Design the panel that closes the back of a 2.1 m high steel cabinet for pumps and pipes. Service staff take it off by hand.

- Opening: 980 mm wide between two posts, from 110 to 2,035 mm above the floor, with radii of 5.5 mm in its corners. The panel lies flush with the posts.
- Each post has two lugs, 30 mm high, centred 317 and 1,828 mm above the floor. They reach 15 mm into the opening, with their faces 1.5 mm behind the posts' faces. Each has an M5 thread, 7.5 mm in from the opening's edge.
- Two hooks, welded to the panel's back, stand on the upper lugs. The panel is lifted 5 mm to unhook it.
- Two stock snap-in pulls need cut-outs of 32 x 87 mm.
- The shop's press brake folds up to 1,250 mm.
- Indoor air; 300 a year.

Flush with the posts, on lugs set back by 1.5 mm: that makes it a 1.5 mm sheet. DC01 steel, laser cut, folded and powder coated, is the cheap way to a large flat cover.

It is 977 mm wide, for a gap of 1.5 mm at each side, and runs from 112 to 2,027.5 mm. The 7.5 mm left above it is the room for lifting it off its hooks. The lower and upper folds end 3 mm short of each side. At full width, the lower corners would clear the opening's radii by less than 0.2 mm, which the paint alone can use up. The upper corners would clear them by only 0.5 mm when the panel is lifted by 5 mm, so that they would catch if it shifted a little to one side. The shorter folds leave about 1.5 mm there too.

All edges are folded back by 15 mm to stiffen the sheet. The long ones are folded over 1,240 mm only, from 450 to 1,690 mm above the floor. This keeps within the brake, and it leaves the sheet flat where it must lie on the lugs; a fold there would run into them.

Four 6.6 mm holes give the M5 screws play. The face alone weighs about 22 kg, so the two pulls sit near mid-height, 70 mm in from the edges, for one hand each.

The model, in FreeCAD:

```python
"""Rear panel.

The origin is the middle of its outer face, 1,069.75 mm above the floor; y points up, and z out of the cabinet.
"""

import math

import FreeCAD as App
import Part
from FreeCAD import Vector

W = 1100
SKIN = 1.5
GAP = 1.5  # beside every panel
SIDES = (-1, 1)
POST = 60
LUG_HOLE = 7.5
BASE_TOP = 110
RAIL_LOW = 2035
RETURN = 15  # depth of the folded edges
SIDE_RETURN = 1240  # the long edges of the tall panels are folded over the brake's length only
FOLD_SHORT = 3  # the upper and lower folds end short of each side, to clear the radii in the opening's corners
HEADROOM = 6
PANEL_Z = (BASE_TOP + 2, RAIL_LOW - HEADROOM - GAP)
PANEL_HOLE = 6.6
OPENING = W / 2 - POST
SCREW_Z = (317, 1828)
PULL_HOLE = (32, 87)
PANEL_PULL = (70, 1080)


def plate(x, y, w, h, t):
    """A plate centred on x, y, with its face on z = 0."""
    return Part.makeBox(w, h, t, Vector(x - w / 2, y - h / 2, -t))


def flange(length, depth, t):
    """An edge on the x axis, folded toward -z from a sheet that lies toward -y."""
    outer = -2 * t + 2 * t * math.sqrt(0.5)
    inner = -2 * t + t * math.sqrt(0.5)

    def point(y, z):
        return Vector(-length / 2, y, z)

    profile = Part.Wire([
        Part.Arc(point(-2 * t, 0), point(outer, outer), point(0, -2 * t)).toShape(),
        Part.makeLine(point(0, -2 * t), point(0, -depth)),
        Part.makeLine(point(0, -depth), point(-t, -depth)),
        Part.makeLine(point(-t, -depth), point(-t, -2 * t)),
        Part.Arc(point(-t, -2 * t), point(inner, inner), point(-2 * t, -t)).toShape(),
        Part.makeLine(point(-2 * t, -t), point(-2 * t, 0)),
    ])
    return Part.Face(profile).extrude(Vector(length, 0, 0))


def pan(w, h, sides, depth=RETURN, t=SKIN):
    """A sheet with its face on z = 0 and its edges folded back: top, bottom and a length of each side."""
    sheet = plate(0, 0, w, h - 4 * t, t)
    for sx in SIDES:
        sheet = sheet.cut(plate(sx * w / 2, 0, 4 * t, sides, t))
        for sy in SIDES:
            sheet = sheet.cut(plate(sx * w / 2, sy * (sides + t) / 2, 6 * t, t, t))  # bend reliefs
    end = flange(w - 2 * FOLD_SHORT, depth, t).translated(Vector(0, h / 2, 0))
    side = flange(sides, depth, t).translated(Vector(0, w / 2, 0))
    for turn in (0, 180):
        sheet = sheet.fuse(end.rotated(Vector(0, 0, 0), Vector(0, 0, 1), turn))
        sheet = sheet.fuse(side.rotated(Vector(0, 0, 0), Vector(0, 0, 1), turn + 90))
    return sheet.removeSplitter()


def panel_pulls(w):
    return [(s * (w / 2 - PANEL_PULL[0]), PANEL_PULL[1]) for s in SIDES]


def panel_screws(w, heights=SCREW_Z):
    return [(s * (w / 2 + GAP - LUG_HOLE), z) for s in SIDES for z in heights]


w = 2 * (OPENING - GAP)
middle = sum(PANEL_Z) / 2

panel = pan(w, PANEL_Z[1] - PANEL_Z[0], SIDE_RETURN)
for x, z in panel_pulls(w):
    panel = panel.cut(plate(x, z - middle, *PULL_HOLE, SKIN))
for x, z in panel_screws(w):
    panel = panel.cut(Part.makeCylinder(PANEL_HOLE / 2, SKIN, Vector(x, z - middle, -SKIN)))

result = panel
Part.show(result)
```
